A belt's return idler has to move along the rail to set the tension, then stay put. You are designing the piece that holds one end of its axle; an identical one holds the other end.

Use the axle as datum, with x across the rail and y along the axle from the belt's middle. The bracket has a window from x -5 to 12.5 and 14 mm long in the direction of adjustment. Its outer face is at y 17, and the idler's sleeve ends at y 4.75. The axle is an M3 screw through both pieces, with a lock nut. An M3 adjusting screw comes through the bracket's end at x 6, y 10.9, with a thin nut inside the window. At peak drive the taut belt puts 85 N on the axle, so 43 N here. Thirty a year, in a dry place.

This is a slider with a flange, small enough to sinter in PA12 along with other nylon parts.

The body is 17.1 mm long in the 17.5 mm window, so it slides with 0.2 mm each side, and 11.95 mm wide, from 0.3 mm short of the sleeve's end to the bracket's face. At 8 mm high it leaves 14 − 8 = 6 mm, for the nut and a little over 4 mm of adjustment.

Outside the bracket a 3 mm flange overhangs the window by 2.8 mm at each end. When the axle screw is tightened, it draws the two flanges onto the bracket and locks the tension, so that no extra clamp is needed. That is why the body stops short of the sleeve. Bodies that reached it would add up with it to 2 × 12.25 + 9.5 = 34 mm, exactly the bracket's width, and each sintered part can be 0.2 mm out. With the bodies long or the bracket narrow, the screw would pinch the sleeve and the flanges stand off. At 2 × 11.95 + 9.5 = 33.4 mm there is 0.6 mm to spare, which just covers the two bodies and the bracket at their worst.

In return the sleeve has 0.3 mm of play at each end, which still leaves the idler 0.2 mm clear of the bracket. If the parts err the other way and it rubs, a thin shim at each end of the sleeve takes up the excess.

The axle hole is 3.4 mm. The adjusting screw pulls on a threaded brass insert in a 3.92 mm hole, because nylon threads would wear with repeated setting. There are 2.3 mm of nylon between the two holes.

The model, in CadQuery:

```python
"""Tension block. Slides in the idler bracket's window; the idler's axle lies on y.
y = 0 is the adjusting screw's axis, 10.875 from the belt's middle, and +y points outward."""

import cadquery as cq

IDLER_GAP = 9.5
FAR_IDLER = (36, -161)
CHEEK_Y = 17
FOOT_HALF = CHEEK_Y
WINDOW_X = (31, 48.5)
BLOCK_H, BLOCK_W, BLOCK_PLAY, TENSION_X = 8, FOOT_HALF - IDLER_GAP / 2, 0.2, 42
BLOCK_FLANGE_T, BLOCK_FLANGE_OUT = 3, 3  # the axle screw draws these flanges onto the bracket and locks the tension
BLOCK_RELIEF = 0.3  # the body ends this far short of the idler's sleeve, so that the flanges meet the bracket first
M3_CLEAR = 3.4
INSERT_WALL = 0.5
PRINT_LEAD = 0.5
INSERT_GRIP = 0.04  # on the radius, under the knurl

middle = sum(WINDOW_X) / 2 - FAR_IDLER[0]
length = WINDOW_X[1] - WINDOW_X[0] - 2 * BLOCK_PLAY

flange = cq.Workplane(origin=(middle, (BLOCK_W + BLOCK_FLANGE_T) / 2, 0)).box(
    length + 2 * BLOCK_FLANGE_OUT, BLOCK_FLANGE_T, BLOCK_H
)

block = (
    cq.Workplane(origin=(middle, BLOCK_RELIEF / 2, 0))
    .box(length, BLOCK_W - BLOCK_RELIEF, BLOCK_H)
    .edges("|Z and <Y")
    .chamfer(PRINT_LEAD)
    .union(flange)
    .faces("<Y")
    .workplane(origin=(0, 0, 0))
    .hole(M3_CLEAR)
    .faces(">Z")
    .workplane(origin=(TENSION_X - FAR_IDLER[0], 0, 0))
    .hole(2 * (1.5 + INSERT_WALL - INSERT_GRIP))
)

result = block
```
